The robot may turn 170° to either side of its middle, and a mechanical stop must catch it just beyond. A steel pin, 8 mm across, circles with the column at a radius of 53 mm. This part stands in its way and passes the blow to one of two rubber blocks.

Measure outward from the turning axis and up from the platform. The part swings on a fixed 8 mm pin at 89 mm, up to 16° each way. The blocks are 12 mm high and lie from 62 to 82 mm, with 14 mm between them. The circling pin reaches down to 6.5 mm. A roof lies at 12.4 mm, and the reducer's flange, 2 mm high, ends at 47.5 mm.

At full speed the pin hits with 1.7 kN. There must be no grease, and nothing that flakes: the air is clean-room air. We build 300 robots a year, with one each.

A turn of 340° leaves only 20° for the pin and whatever stops it. At a radius of 53 mm the finger could be 2 × (53 × sin 10° - 4) = 10.4 mm wide at most. I make it 8 mm, so pin and finger meet at about 171° on either side.

The dog is a short lever. Its finger starts 49 mm from the axis, which covers the pin's whole width and still clears the reducer's flange by 1.5 mm. From 58 mm on it widens to 14 mm and fills the gap between the rubber blocks, which hold it in the middle. The outer end is round about the pivot, with a bore of 8.1 mm.

It is 12 mm thick and has 0.4 mm of play under the roof. The finger's root sees 1,700 N × 5 mm = 8.5 N m; over 12 × 8² / 6 = 128 mm³ that is 66 N/mm². I mill it from stainless 304 flat bar, because the pin would soon knock the anodising off aluminium.

The model, in OpenSCAD:

```openscad
// Stop dog. Its finger stands in the stop pin's way, and its flanks lie between the bumpers.

$fn = 96;

eps = 0.01;
EDGE = 0.5;
DOG_PIVOT = 89;
DOG_TIP = 49;
DOG_NECK = 58;
DOG_FINGER = 8;
DOG_W = 14;
DOG_T = 12;
DOG_PIN = 8;
TURN_BUMPER = [20, 18, DOG_T];
TURN_BUMPER_X = 72;

function unit(v) = v / norm(v);

// The points of the arc that rounds corner p, between its neighbours a and b.
function rounded(a, p, b, r) =
    let (
        u = unit(a - p),
        v = unit(b - p),
        h = acos(u * v) / 2,
        c = p + unit(u + v) * r / sin(h),
        start = p + u * r / tan(h) - c,
        from = atan2(start.y, start.x),
        turn = sign(u.y * v.x - u.x * v.y) * (180 - 2 * h),
        n = ceil($fn * abs(turn) / 360)
    )
    [for (i = [0:n]) c + r * [cos(from + turn * i / n), sin(from + turn * i / n)]];

// A polygon of corners [x, y, radius]; radius 0 leaves the corner sharp.
module outline(points) {
    n = len(points);
    xy = [for (p = points) [p.x, p.y]];
    polygon([
        for (i = [0:n - 1])
            each points[i].z > 0
                ? rounded(xy[(i + n - 1) % n], xy[i], xy[(i + 1) % n], points[i].z)
                : [xy[i]]
    ]);
}

// A reamed or bored hole, with its lead-in.
module bore(d, depth) {
    translate([0, 0, -eps])
        cylinder(h = depth + 2 * eps, d = d);
    translate([0, 0, -eps])
        cylinder(h = EDGE + eps, r1 = d / 2 + EDGE + eps, r2 = d / 2);
}

half = [
    [DOG_TIP, -DOG_FINGER / 2, 1],
    [DOG_NECK, -DOG_FINGER / 2, 3],
    [TURN_BUMPER_X - TURN_BUMPER.x / 2, -DOG_W / 2, 3],
    [DOG_PIVOT, -DOG_W / 2, 0]
];

difference() {
    linear_extrude(height = DOG_T)
        union() {
            outline([
                each half,
                for (i = [len(half) - 1:-1:0]) [half[i].x, -half[i].y, half[i].z]
            ]);
            translate([DOG_PIVOT, 0])
                circle(d = DOG_W);
        }
    translate([DOG_PIVOT, 0, 0])
        bore(DOG_PIN + 0.1, DOG_T);
}
```
